- Function: close the air vent of a hand pump, airtight against 3 kPa of suction inside.
- Holder: a rocker with a round cup in its underside, 4.8 mm wide and 3.3 mm deep, with an air groove at its edge. The part is pushed in by hand, without glue, and must not fall out when the valve opens.
- Seat: a flat ring 3 mm across round a 1.2 mm hole, coaxial with the cup. When shut it stands 0.9 mm from the rocker's underside.
- Closing force 6 N, from a spring. The rocker opens by 5.5° about a pivot 19.5 mm away, and the seat must then be clear by 1 mm.
- It meets ethanol, sample vapour and steam at 121 °C.
- Quantity: 100,000 a year.

The seat is hard, so this side has to yield. I choose silicone, which also takes the steam.

The face is a button 5.8 mm across and 1.5 mm thick. With 0.9 mm between rocker and seat, the seat sinks 0.6 mm into it. At 5.5° the cup moves 1.9 mm, so after the squeeze is released 1.1 mm opens at the seat's near edge, provided that the button lies against the rocker. Inside its rounded edge the button is flat over 4.8 mm and overlaps the 3 mm seat by 0.9 mm all round, which covers the play in the pivot.

The stem is 4.5 mm wide and 3.3 mm long. It stands on the cup's floor, so the closing force goes straight through it. A rounded ring, 5.4 mm across, bites into the cup's wall and holds the part in.

The stem is narrower than the cup to leave room for what the ring displaces. A 4.9 mm stem, tight in the cup, holds 64 mm³ with its ring; the cup takes 60 mm³ and its groove, a half-round 0.6 mm deep, another 2 mm³. Silicone gives way but keeps its volume, so the surplus pushes the button 0.14 to 0.25 mm off the rocker, and the open valve clears the seat by only 0.88 to 0.99 mm. At 4.5 mm, stem and ring together hold 58 mm³, the button lies against the rocker and the 1.1 mm is there.

Compression moulding with the parting at the shoulder leaves the sealing face without flash or gate.

CAD program (CadQuery, mm):

```python
"""Valve cap."""

import cadquery as cq

cap_d, cap_t = 5.8, 1.5
channel_h = 3.3
cap_stem = 4.5  # leaves room in the cup for what the ring displaces
cap_ring = 5.4

cap = cq.Workplane("XY").circle(cap_d / 2).extrude(-cap_t)
# Stem that stands on the floor of the lever's cup, with a ring that grips its wall
stem = cq.Workplane("XY").circle(cap_stem / 2).extrude(channel_h)
ring = cq.Solid.makeTorus(cap_ring / 2 - 0.6, 0.6, cq.Vector(0, 0, channel_h / 2))

cap = cap.union(stem).edges("<Z or >Z").fillet(0.5).union(cq.Workplane(obj=ring))

result = cap
```
